Design the piece that holds a small maze robot's battery and serves as its handle, taking 50 N down and 30 N sideways at the top; five a year. With the datum on the board's top at the middle of the holder's front, x forward and y left, the 1.6 mm board ends at x -12, has 2.4 mm screw holes at x 3 and 10.5, y 0, and slopes 2.5° nose down, with the axle at x 22.5, 11 mm up, and the floor 17 mm under the axle. The pack is 45 mm long, 17 high and 11.5 to 12.6 thick, lies crosswise with its middle at y 9, and must slide in from the left, with the end that has its leads first, and come out again without tools; a plug 9.8 mm high stands 3.1 mm ahead of the datum at y 27. The robot leans back when it speeds up, and must then slide on this piece, over 1 mm floor joints.

One PETG print does all the jobs. It is printed on its back, so that the battery catch bends along its layers.

The box is 16 x 54 x 20.5 mm. A hollow tower, 16 x 15 mm with 1 mm walls, rises to 38.5 mm, and a 4.6 mm fin in front stiffens it and takes both screws. Sideways, fin and front strap bear 30 × 29 / 43 = 20 MPa.

A tongue 34 mm long, tapering from 2.8 to 1.6 mm, carries a 2.4 mm barb behind the pack's end. An 11.5 mm pack could slip back 1.5 mm to the guides and leave the barb only 0.9 mm of hold, so a 3 mm foam pad, stuck inside the back wall below the slot, keeps it forward: at least 2.1 mm then holds. A tab above it opens the catch. A small toe meets the plug after about 2 mm, before a finger can overbend the tongue. The back is open above 7 mm, for the leads and for a finger that pushes the pack out.

Two runners, 50 mm apart, reach down to 1.2 mm off the floor, with 30° ramps for the joints. Each also hooks 2.2 mm under the board's edge.

CAD program (build123d, mm):

```python
"""Battery holder. A crosswise box, open to the left and slotted at the back, with a tower and a fin to lift the mouse by, and two runners under the tail."""

import math
from build123d import *

RIGHT, LEFT = -1, 1
UP = (Align.CENTER, Align.CENTER, Align.MIN)
BOARD_T = 1.6
DECK = -11  # the board's upper face; this, TAIL_X, SKID_X, HOLDER_X and HOLDER_SCREWS are measured from the axle, the solid from the brief's datum
TAIL_X = -34.5
SKID_X, SKID_D, SKID_H = 66.8, 6, 1.5
SKID_R = (SKID_H**2 + (SKID_D / 2) ** 2) / (2 * SKID_H)  # radius of the domed skid under the robot's nose, which sets the board's slope
TYRE_D = 34
BATTERY_L = 45
BATTERY_T = 12.6
BATTERY_Y, BATTERY_PLAY = 9, 0.2
HOLDER_X, HOLDER_L, HOLDER_W, HOLDER_H, HOLDER_R = -22.5, 16, 54, 20.5, 1
HOLDER_WALL, BACK_WALL, TOWER_WALL = 1.5, 1.2, 1  # round the battery's room and the hollow tower
TOWER_W, TOWER_H, TOWER_BLEND = 15, 38.5, 2
FIN_L, FIN_T = 14.2, 4.6
TRAY_H = 7  # above it the back is open, for the leads and for the finger that pushes the pack out
GUSSET_H, GUSSET_SLOPE = 2.5, 15
GUIDE_L, GUIDE_H, GUIDE_LEAD = 4, 3, 1  # behind the pack, at the mouth and at the stop
RUNNER_W, RUNNER_X, RUNNER_R, RUNNER_RAMP = 4, -13.5, 3, 30  # two tail skids, on which the mouse leans as it speeds up
RUNNER_GAP = 1.2  # to the floor: a joint of 1 mm leaves the wheels their grip
HOOK_REACH, HOOK_PLAY, HOOK_LEAD = 2.5, 0.3, 0.5  # each runner reaches under the board's tail edge
TONGUE_Z, TONGUE_W, TONGUE_ROOT, TONGUE_TIP = 10.5, 7.5, 2.8, 1.6  # the battery's catch
BARB_H, BARB_LAND, BARB_L = 2.4, 0.7, 4.8
TAB_W, TAB_TOP = 7, 28  # pushed forward above the pack's way, it opens the catch with about 4 N
TOE_Y, TOE_W, TOE_H, TOE_T = 27.5, 3, 2, 1  # meets the left motor plug before a finger can overbend the tongue
HOLDER_SCREWS = (-19.5, -12)
TAPPING_L = 9.5
TAPPING_PILOT = 1.7
BALL_Z = DECK - BOARD_T - SKID_H + SKID_R
TILT = math.degrees(math.asin((TYRE_D / 2 - SKID_R) / math.hypot(SKID_X, BALL_Z)) + math.atan2(BALL_Z, SKID_X))
RUNNER_Z = (RUNNER_GAP + RUNNER_R - TYRE_D / 2 + (HOLDER_X + RUNNER_X) * math.sin(math.radians(TILT))) / math.cos(math.radians(TILT)) - DECK  # the centre of its round


def runner_outline():
    """A ramp each way from a round sole, and above it a hook under the board's tail edge."""
    edge, under = TAIL_X - HOLDER_X - HOOK_PLAY, -BOARD_T - HOOK_PLAY
    slope, keel = math.tan(math.radians(RUNNER_RAMP)), RUNNER_Z - RUNNER_R / math.cos(math.radians(RUNNER_RAMP))
    tip = edge + HOOK_REACH
    with BuildSketch() as runner:
        Polygon((-HOLDER_L, 0), (-HOLDER_L, keel + slope * (RUNNER_X + HOLDER_L)), (RUNNER_X, keel), (tip, keel + slope * (tip - RUNNER_X)),
                (tip, under - HOOK_LEAD), (tip - HOOK_LEAD, under), (edge, under), (edge, 0), align=None)
        fillet(runner.vertices().sort_by(Axis.Y)[0], RUNNER_R)
    return runner.sketch


wall, back, mouth, runner = HOLDER_WALL, BACK_WALL - HOLDER_L, HOLDER_W / 2, runner_outline()
stop, barb = (BATTERY_Y + side * (BATTERY_L / 2 + BATTERY_PLAY) for side in (-1, 1))
guide, root, tip = -BATTERY_T - 2 * BATTERY_PLAY, FIN_T / 2, barb + BARB_L
with BuildPart() as holder:
    with BuildSketch(Plane.YZ) as front:
        Rectangle(HOLDER_W, HOLDER_H, align=(Align.CENTER, Align.MIN))
        Rectangle(TOWER_W, TOWER_H, align=(Align.CENTER, Align.MIN))
        fillet([v for v in front.vertices().group_by(Axis.Y)[1] if abs(v.X) < TOWER_W], TOWER_BLEND)
        fillet([v for v in front.vertices().group_by(Axis.Y)[1] if abs(v.X) > TOWER_W], HOLDER_R)
    extrude(amount=-HOLDER_L)
    with Locations((-HOLDER_L / 2, 0, HOLDER_H)):
        Box(HOLDER_L - 2 * TOWER_WALL, TOWER_W - 2 * TOWER_WALL, TOWER_H, align=UP, mode=Mode.SUBTRACT)
    with Locations((back, wall - mouth, wall)):  # the battery's room
        Box(HOLDER_L, HOLDER_W, HOLDER_H - 2 * wall, align=Align.MIN, mode=Mode.SUBTRACT)
    with Locations((-HOLDER_L, wall - mouth, TRAY_H)):  # the slot in its back
        Box(BACK_WALL, HOLDER_W, HOLDER_H - wall - TRAY_H, align=Align.MIN, mode=Mode.SUBTRACT)
    with BuildSketch():  # the tray's front, its stop, and a guide behind the pack
        Polygon((0, mouth - GUIDE_LEAD), (0, stop), (guide, stop), (guide, stop + GUIDE_L), (back, stop + GUIDE_L + guide - back), (back, stop - wall),
                (wall, stop - wall), (wall, mouth), (GUIDE_LEAD / 2, mouth), align=None)
    extrude(amount=TRAY_H)
    Box(wall, mouth, wall, align=Align.MIN)  # the floor runs on under its lead-in
    for z, high in ((0, TRAY_H), (HOLDER_H - wall - GUIDE_H, GUIDE_H)):  # guides at the mouth
        with BuildSketch(Plane.XY.offset(z)):
            Polygon((-HOLDER_L, mouth), (-HOLDER_L, mouth - GUIDE_L), (guide, mouth - GUIDE_L), (guide, mouth - GUIDE_LEAD), (guide - GUIDE_LEAD, mouth), align=None)
        extrude(amount=high)
    with Locations((-HOLDER_L, mouth, HOLDER_H - wall)):  # a lip stiffens the roof from the tower to the mouth
        Box(BACK_WALL, mouth, GUIDE_H, align=(Align.MIN, Align.MAX, Align.MAX))
    with Locations((0, root, 0)):  # strap across the front
        Box(wall, root + TOWER_W / 2, HOLDER_H, align=(Align.MIN, Align.MAX, Align.MIN))
    with BuildSketch(Plane.YZ):  # gussets from the strap down to the tray
        with Locations((0, TRAY_H)):
            Trapezoid(2 * (wall - stop), GUSSET_H, GUSSET_SLOPE, align=(Align.CENTER, Align.MIN))
    extrude(amount=wall)
    Box(FIN_L, FIN_T, TOWER_H, align=(Align.MIN, Align.CENTER, Align.MIN))
    chamfer(holder.edges().filter_by(Axis.Y).group_by(Axis.X)[-1].sort_by(Axis.Z)[-1], HOLDER_R)
    for side in (RIGHT, LEFT):
        with BuildSketch(Plane.XZ.offset(side * mouth)):
            add(runner)
        extrude(amount=-side * RUNNER_W)
    with BuildSketch(Plane.XY.offset(TONGUE_Z)):  # the catch
        Polygon((0, root), (TONGUE_ROOT + HOLDER_R, root), (TONGUE_ROOT, root + HOLDER_R), (TONGUE_TIP, tip - TAB_W), (TONGUE_TIP, tip), (0, tip),
                (-BARB_H, barb + BARB_LAND), (-BARB_H, barb), (0, barb), align=None)
    extrude(amount=TONGUE_W)
    with BuildSketch(Plane.YZ) as tab:
        with Locations((tip, TONGUE_Z)):
            Rectangle(TAB_W, TAB_TOP - TONGUE_Z, align=(Align.MAX, Align.MIN))
        fillet(tab.vertices().group_by(Axis.Y)[-1], 2 * HOLDER_R)
    extrude(amount=TONGUE_TIP)
    with Locations((0, TOE_Y, TONGUE_Z)):
        Box(TOE_T, TOE_W, TOE_H, align=(Align.MIN, Align.CENTER, Align.MAX))
    with Locations(*[(x - HOLDER_X, 0, 0) for x in HOLDER_SCREWS]):
        Cylinder(TAPPING_PILOT / 2, TAPPING_L, align=UP, mode=Mode.SUBTRACT)

result = holder.part
```
